So that a float pan lies flat on the slab, its spindle housing must tilt two ways. This ring sits between the housing and the head.

Datum: the pan's axis at the height where both tilt axes cross; x across, y to the rear, mm.

- Housing: 110 across, leaning ±3° about y. Its two pins on that axis are 16 mm and turn in flanged bushes, 18 outside and 17 long.
- Head: two shoulder screws, 16 x 35 with an M12 thread 18 long, come in along x. The head's bosses begin at x = ±94.5.
- Two rubber buffers, 20 high with M6 studs, stand at x = ±70 under a flange of the housing at z = 38.
- An 8 mm steel lever, with its face at x = -29, lies alongside from y = 94 to 206 and brings 1,130 N m about x.
- Low weight; splashes.
- 150 a year.

Everything here depends on bores that cross square, so I mill the ring from 6061-T6 plate. It is 36 mm thick, which puts its top 20 mm below the housing's flange, where the buffers want it.

The bore is 116 mm, 3 mm clear all round, and the lean uses about 1 mm of that. The sides stand at x = ±93, just inside the bosses. Each shoulder screw sits 16 mm deep in a close seat ahead of its thread, so the shoulder takes the bending and the M12 thread only holds.

The lever's torque needs length. A tail runs back to y = 206 with two 16 mm dowels 76 mm apart: 14.9 kN each, or 31 MPa on 30 mm of hole. Two M12 screws only hold the lever on. At the first dowel the tail is 57 mm wide and sees about 100 MPa.

The dowel holes are reamed through ring and lever together, so the two must be replaced as a pair.

The model, in build123d:

```python
"""Gimbal ring. The shoulders of the pitch trunnions sit in H7 seats, which take their bending at 75 MPa. The pitch lever is dowelled and bolted to the side of its tail."""

from math import radians, tan
from build123d import *

SIDES = (-1, 1)
PITCH = {3: 0.5, 4: 0.7, 5: 0.8, 6: 1, 8: 1.25, 12: 1.75, 16: 2}
TAP_DRILL = {3: 2.5, 4: 3.3, 5: 4.2, 6: 5, 8: 6.8, 12: 10.2, 16: 14}
LUG_T = 8
GIMBAL_HALF = 82
GIMBAL_H = 36
GIMBAL_BORE = 116
GIMBAL_CORNER = 28
PAD_X = 70
PAD_TAP = 7
GIMBAL_SIDE, TRUNNION_SEAT = 93, 16             # the ring's half width, and how deep each pitch trunnion's shoulder sits in it
TRUNNION_D = 16
TRUNNION_BUSH = 18
TILT_X = -25
TILT_BOLTS, TILT_DOWELS, DOWEL, TAIL_W, TAIL_EDGE, TAIL_TAP = (137, 163), (112, 188), (16, 40), 36, 18, 25


def outline(plane, *corners):
    """A closed outline on a plane. A third number rounds that corner."""
    points = [c[:2] for c in corners]
    if sum(a[0] * b[1] - a[1] * b[0] for a, b in zip(points, points[1:] + points[:1])) < 0:
        points.reverse()
    with BuildSketch(plane) as sketch:
        Polygon(*points, align=None)
        for corner in corners:
            if len(corner) > 2:
                fillet(sketch.vertices().sort_by_distance(corner[:2])[0], corner[2])
    return sketch.sketch


def holes(plane, d, *spots, depth=1000):
    with Locations(plane), Locations(*spots):
        Hole(d / 2, depth)


def blind_hole(place, *steps, point=140):
    """Steps of (diameter, depth) down from a face; the last ends in the drill's point."""
    points, top = [(0, 0)], 0
    for d, depth in steps:
        points += [(d / 2, -top), (d / 2, -depth)]
        top = depth
    points.append((0, -top - steps[-1][0] / 2 * tan(radians(90 - point / 2))))
    plane = Plane(place)
    revolve(outline(Plane(plane.origin, x_dir=plane.x_dir, z_dir=-plane.y_dir), *points), Axis(plane.origin, plane.z_dir), mode=Mode.SUBTRACT)


def tapped_hole(place, m, depth, point=140):
    blind_hole(place, (m, depth), (TAP_DRILL[m], depth + 3 * PITCH[m]), point=point)


def rod(start, way, d, length, mode=Mode.ADD):
    with Locations(facing(start, way)):
        Cylinder(d / 2, length, align=(Align.CENTER, Align.CENTER, Align.MIN), mode=mode)


def facing(point, way, x_dir=None):
    """A place at a point whose z runs along a way."""
    return Plane(point, x_dir=x_dir, z_dir=way).location


UP = (0, 0, 1)
FRONT_VIEW = Plane.XZ
TAIL_FACE, TAIL_END = TILT_X - LUG_T / 2, TILT_DOWELS[1] + TAIL_EDGE


def gimbal_outline():
    w, h, r, back = GIMBAL_SIDE, GIMBAL_HALF, GIMBAL_CORNER, TAIL_FACE - TAIL_W
    return outline(Plane.XY, (-w, -h, r), (w, -h, r), (w, h, r), (TAIL_FACE, h, 10), (TAIL_FACE, TAIL_END, 5), (back, TAIL_END, 5), (-w, h, 40))


with BuildPart() as ring:
    extrude(gimbal_outline(), amount=GIMBAL_H / 2, both=True)
    holes(Plane.XY, GIMBAL_BORE, (0, 0))
    holes(FRONT_VIEW, TRUNNION_BUSH, (0, 0))
    holes(Plane.YZ, 12, (0, 0))
    for s in SIDES:
        rod((s * GIMBAL_SIDE, 0, 0), (-s, 0, 0), TRUNNION_D, TRUNNION_SEAT, Mode.SUBTRACT)
    holes(Plane.YZ, DOWEL[0], *[(y, 0) for y in TILT_DOWELS])
    for y in TILT_BOLTS:
        tapped_hole(facing((TAIL_FACE, y, 0), (1, 0, 0)), 12, TAIL_TAP, 118)
    for s in SIDES:
        tapped_hole(facing((s * PAD_X, 0, GIMBAL_H / 2), UP), 6, PAD_TAP)

result = ring.part
```
